Two lengthwise members stiffen the deck of a small driverless vehicle between its cross members. x is from mid-length, y from the centre line, heights from the floor.

- Deck underside: 187 mm. Cross members' faces: x = ±310.
- Room across: y 85 to 126, between a cable duct and a wheel bracket.
- A wheel motor swings up beneath, to 116.5 mm at x = 0. Keep at least 5 mm clear of it.
- The wheel presses the deck up with 650 N at x = 0; the weight of the vehicle's two ends holds it down near x = ±375.
- Brackets hang below at y = 103 from M5 screws at x = -265, -225 and 245, with no access from above.

Needed: 300 a year.

The motor decides the height. It rises to 116.5 mm, so a 70 mm section under the deck would clear it by less than 1 mm. A 60 mm section ends at 127 and leaves 10 mm.

I take 60 x 30 x 3 rectangular tube in S235, sawn to 620 mm so that it fits between the cross members and can be welded to them and the deck. As a beam over these 750 mm it sees 650 x 0.75 / 4 = 122 N m. Its section modulus, with the rounded corners, is 7100 mm³, which gives 17 MPa even without the deck's help.

At 30 mm wide it fits between duct and wheel bracket. The three bracket screws go into flush M5 rivet nuts in the underside, because the wall is too thin to tap and the tube is closed once welded.

CAD program (build123d, mm):

```python
"""Long tube. It lies along Z, which is the brief's x, and its +X side is up; the origin is the middle of the tube, 157 above the floor."""

from build123d import *

TUBE_H, TUBE_W, TUBE_WALL, TUBE_R = 70, 30, 3, 4
CROSS_X = (325, 425)
LONG_L, LONG_H = 2 * CROSS_X[0] - TUBE_W, 60  # the wheel motors swing under the long tubes
READER_X = -245
READER_PITCH = 40
STRAP_X = 245
RIVET_NUT = {4: (6.1, 8.4, 11), 5: (7.1, 9.4, 13)}
X, Y, Z = Vector(1, 0, 0), Vector(0, 1, 0), Vector(0, 0, 1)
UP, DOWN = (Align.CENTER, Align.CENTER, Align.MIN), (Align.CENTER, Align.CENTER, Align.MAX)


def aim(at, z=Z, x=None):
    """A place at a point, with its Z axis along z."""
    z = Vector(z)
    return Location(Plane(at, x or (Y if abs(z.X) > 0.9 else X), z))


def holes(d, points, out, depth):
    """Plain holes, or threads that go through, from a face that looks along out."""
    with Locations(*[aim(p, out) for p in points]):
        Cylinder(d / 2, depth, align=DOWN, mode=Mode.SUBTRACT)


def rivet_seats(d, points, out, depth):
    """Countersunk holes for rivet nuts, in walls too thin for a thread."""
    hole, head, _ = RIVET_NUT[d]
    holes(hole, points, out, depth)
    with Locations(*[aim(p, -out) for p in points]):
        Cone(head / 2, 0, head / 2, align=UP, mode=Mode.SUBTRACT)


def box_tube(length, high=TUBE_H):
    """The frames' rectangular tube along Z, its long side along X."""
    with BuildPart() as tube:
        with BuildSketch():
            RectangleRounded(high, TUBE_W, TUBE_R)
            RectangleRounded(high - 2 * TUBE_WALL, TUBE_W - 2 * TUBE_WALL, TUBE_R - TUBE_WALL, mode=Mode.SUBTRACT)
        extrude(amount=length / 2, both=True)
    return tube.part


with BuildPart() as tube:
    add(box_tube(LONG_L, LONG_H))
    rivet_seats(5, [(-LONG_H / 2, 0, z) for z in (READER_X - READER_PITCH / 2, READER_X + READER_PITCH / 2, STRAP_X)], -X, TUBE_WALL)

result = tube.part
```
